- One of two handles by which a hot griddle plate is lifted and by which it hangs in its plastic base. The plate is used either side up, so the handle is too.
- Datum: centre of the face toward the plate; x along the handle, y up, z away from the plate.
- Plate side: two M5 screws at x = ±87, y = 0, heads 9.5 mm and washers 10 mm across, each through a 10 mm spacer tube that ends at z = 0. Hot, each screw moves 0.4 mm outward.
- Base side: a recess from x = -109 to 109, its floor at y = -21. Beyond it, ledges at y = -8 run out to x = ±113.9 and z = 15.4.
- Load up to 40 N, lifted or hanging. The plate reaches 230 °C; bare hands hold the grip.
- Room: z up to 65.
- 60,000 a year.

A bare hand holds this next to a 230 °C plate, so it is phenolic, which insulates and doesn't soften. It is compression moulded and parted at the face toward the plate.

Top and bottom are alike, because the plate gets turned over. At each end a lug, 16 mm high, reaches to x = ±113 and lies about 3.5 mm onto the base's ledge. With 20 N on each lug the stress is negligible.

The screws sit in slots of 5.6 x 6.4 mm. Each can move about 0.8 mm outward before its washer meets the wall of its well, more than the 0.4 mm of growth, while the slots' inner ends centre the cold handle. Wells of 13 mm take the heads down to a 4 mm floor.

The grip bows out to 42 mm from the plate side and is 32 mm high at its middle. Three bays, open to the outside, core it to walls of 2.7 to 4 mm beyond its thicker root, so that it cures more evenly. The ends outside the wells stay solid, about 14 mm thick, and cure last.

The part in FreeCAD (millimetres):

```python
"""Plain handle."""

import math

import FreeCAD as App
import Part
from FreeCAD import Vector

DRAFT = 1
SIDES = (-1, 1)
SPACER_Y = 87
HANDLE_L, HANDLE_END_H, BAND_L, BAND_W, BAND_H, GRIP_H, GRIP_END_H = 216, 24, 192, 14, 40, 32, 19
HANDLE_W = 42
BOW_R = 600
LUG_L = 5
LUG_H = 16
SCREW_FLOOR = 4
SCREW_SLOT_W, SCREW_SLIDE = 5.6, 0.8
FINGER_BAYS = [(-78, -45), (-42, 42), (45, 78)]

X, Y, Z = Vector(1, 0, 0), Vector(0, 1, 0), Vector(0, 0, 1)


def inset(height, draft=DRAFT):
    return height * math.tan(math.radians(draft))


def drafted_box(length, width, height, end_inset, side_inset):
    """Centred box on z = 0, narrower at the top by the inset on each side."""
    x, y = length / 2, width / 2
    wedge = Part.makeWedge(
        -x, 0, -y, side_inset - y, end_inset - x,
        x, height, y, y - side_inset, x - end_inset,
    )
    return wedge.rotated(Vector(), X, 90)


def rounded_block(length, width, radius, height, draft=DRAFT):
    """Drafted block with conical corners."""
    d = inset(height, draft)
    x, y = length / 2 - radius, width / 2 - radius
    core = drafted_box(length, 2 * y, height, d, 0)
    others = [drafted_box(2 * x, width, height, 0, d)]
    for angle, sx, sy in ((0, 1, 1), (90, -1, 1), (180, -1, -1), (270, 1, -1)):
        centre = Vector(sx * x, sy * y, 0)
        corner = Part.makeCone(radius, radius - d, height, centre, Z, 90)
        others.append(corner.rotated(centre, Z, angle))
    return core.multiFuse(others).removeSplitter()


def lens(length, end_height, height, depth):
    """Drafted block with flat ends and bowed sides."""
    d = inset(depth)
    rise = (height - end_height) / 2
    radius = ((length / 2) ** 2 + rise ** 2) / (2 * rise)
    shape = drafted_box(length, 2 * height, depth, d, 0)
    for s in SIDES:
        centre = Vector(0, s * (radius - height / 2), 0)
        shape = shape.common(Part.makeCone(radius, radius - d, depth, centre, Z))
    return shape


def turned_over(shape, z):
    """The shape upside down, its base at height z."""
    return shape.rotated(Vector(), X, 180).translated(Vector(0, 0, z))


def screw_slot():
    d = inset(SCREW_FLOOR)
    r = SCREW_SLOT_W / 2
    middle = drafted_box(SCREW_SLIDE, SCREW_SLOT_W, SCREW_FLOOR, 0, d)
    ends = []
    for s in SIDES:
        centre = Vector(s * SCREW_SLIDE / 2, 0, 0)
        end = Part.makeCone(r, r - d, SCREW_FLOOR, centre, Z, 180)
        ends.append(end.rotated(centre, Z, -90 * s))
    return turned_over(middle.multiFuse(ends).removeSplitter(), SCREW_FLOOR)


def handle_body():
    """Alike both ways up: x along it, z away from the plate."""
    x, inner = HANDLE_L / 2, BAND_L / 2
    band = lens(BAND_L + 2, HANDLE_END_H - 0.6, BAND_H, BAND_W)
    top = max(band.Faces, key=lambda face: face.CenterOfMass.z)
    band = band.Solids[0].makeChamfer(0.6, top.Edges)
    grip = lens(BAND_L + 4, GRIP_END_H, GRIP_H, HANDLE_W + 1)  # the grip runs into the end blocks

    end_block = rounded_block(x - inner, HANDLE_END_H, 2, HANDLE_W)
    end_blocks = [end_block.translated(Vector(s * (inner + x) / 2, 0, 0)) for s in SIDES]

    lugs = rounded_block(HANDLE_L + 2 * LUG_L, LUG_H, 1, BAND_W, 0.5)  # lugs that lie in the base

    bow = Part.makeCylinder(BOW_R, 2 * BAND_H, Vector(0, -BAND_H, HANDLE_W - BOW_R), Y)

    body = band.fuse(grip)
    for block in end_blocks:
        body = body.fuse(block)
    body = body.fuse(lugs).removeSplitter().common(bow)

    # the screws move outward in slots as the plate heats; cold, the slots' inner ends centre the handle
    depth = HANDLE_W - SCREW_FLOOR
    slot = screw_slot()
    for s in SIDES:
        well = Part.makeCone(13 / 2, 13 / 2 - inset(depth), depth, Vector(s * SPACER_Y, 0, HANDLE_W), -Z)
        body = body.cut(well)
        body = body.cut(slot.translated(Vector(s * (SPACER_Y + SCREW_SLIDE / 2), 0, 0)))
    return body


hollow = turned_over(lens(BAND_L, GRIP_END_H - 7, GRIP_H - 7, HANDLE_W), HANDLE_W)
handle = handle_body()
for x0, x1 in FINGER_BAYS:
    bay_depth = HANDLE_W - SCREW_FLOOR
    bay = drafted_box(x1 - x0, 2 * BAND_H, bay_depth, inset(bay_depth), inset(bay_depth))
    bay = turned_over(bay, HANDLE_W).translated(Vector((x0 + x1) / 2, 0, 0))
    handle = handle.cut(hollow.common(bay))

result = handle.removeSplitter()
Part.show(result)
```
